Behind a benchtop machine's housing, the left side beam runs on for 80 mm. Its outer face shows a screw head and the end of a turning 5 mm shaft. Design the cover that hides them and gives the back a smooth corner.

Heights are from the bench, distances from the housing's rear face.
- The beam's outer face is flat, from 6 to 85 mm high.
- M3 screws come through the beam from inside at (11, 64), (66, 18) and (66, 58), distance first. Each projects 4 mm.
- The shaft's end is at (22, 33), 1 mm inside the beam's face.
- The screw head is at (35, 14), 7 mm across and 0.2 mm inside the beam's face.

Stay within 62 mm of the beam sideways and 100 mm of the housing rearward, and clear of the bench. Expect knocks and wiping, but no steady load. We build 150 machines a year and have no money for moulds.

With no mould allowed and 150 a year, a hollow, rounded cover suits nylon powder printing. It is PA12, painted.

The pod is 51 mm wide, 91 mm long and 65 mm high, with 2.5 mm walls and a roof that goes from 2.0 mm thick at the beam to 2.8 mm outside. It starts 7 mm above the bench and 2 mm behind the housing, so it touches neither. The roof falls from 72 mm high at the beam to 63 mm outside, so that liquid runs off. The outer and rear edges are rounded to 9 mm against knocks, all but the upright rear edge in line with the beam's face. That one is drawn square and stands free, 13 mm behind the beam's end, so break it by 0.5 mm before painting.

The wall toward the beam has an opening of 39 x 48 mm. Loose powder comes out through it after printing, it leaves the shaft's end free, and the beam closes it.

Three bosses, 9 mm across and 8 mm long, stand at the beam's screws. Their 4 mm holes take melted-in M3 inserts, so the cover can come off repeatedly without wearing threads in nylon.

CAD program (FreeCAD, mm):

```python
"""Left pod. z is the height from the bench; the housing's rear face is at y = 120 and the beam's outer face at x = -199.
pod_shell draws the right-hand cover, which is mirrored at the end."""

import FreeCAD as App
import Part
from FreeCAD import Vector

RIGHT = Vector(1, 0, 0)
LEFT = Vector(-1, 0, 0)
POD_X, POD_FRONT, POD_BACK, POD_LOW, POD_TOP, POD_EAVE, POD_R, POD_WALL = 250, 122, 213, 7, 72, 63, 9, 2.5
POD_SCREWS = [(131, 64), (186, 18), (186, 58)]
BEAM_X = 191
BEAM_T = 8
BEAM_OUT = BEAM_X + BEAM_T


def holes(shape, points, way, d, depth):
    """Flat-bottomed or through holes that enter at points, in a face that looks along way."""
    return shape.cut([Part.makeCylinder(d / 2, depth, p, -way) for p in points])


def panel(y0, y1, z0, z1, radius):
    """A plate with rounded corners, as thick as the pod's wall, on the beam's outer face."""
    plate = Part.makeBox(POD_WALL, y1 - y0, z1 - z0, Vector(BEAM_OUT, y0, z0))
    return plate.makeFillet(radius, [e for e in plate.Edges if e.Length < POD_WALL + 0.01])


def pod_body(inset):
    x0, x1, low = BEAM_OUT + inset, POD_X - inset, POD_LOW + inset
    front, back = POD_FRONT + inset, POD_BACK - inset
    points = [(x0, low), (x1, low), (x1, POD_EAVE - inset), (x0, POD_TOP - inset)]
    profile = Part.makePolygon([Vector(x, back, z) for x, z in points + points[:1]])
    body = Part.Face(profile).extrude(Vector(0, front - back, 0))
    edges = [e for e in body.Edges if e.CenterOfMass.x > x0 + 1 and e.CenterOfMass.y > front + 1]
    return body.makeFillet(POD_R - inset, edges)


def pod_shell():
    outside, room = pod_body(0), pod_body(POD_WALL)
    shell = outside.cut(room)
    shell = shell.cut(panel(139, 178, 14, 62, 6))  # lets powder out and leaves the shaft's end free; closed by the beam
    screws = [Vector(BEAM_OUT, y, z) for y, z in POD_SCREWS]
    shell = shell.multiFuse([Part.makeCylinder(4.5, 8, p, RIGHT) for p in screws]).removeSplitter()
    return holes(shell, screws, LEFT, 4, 8).removeSplitter()


shell = pod_shell()
result = shell.mirror(Vector(0, 0, 0), RIGHT)
Part.show(result)
```
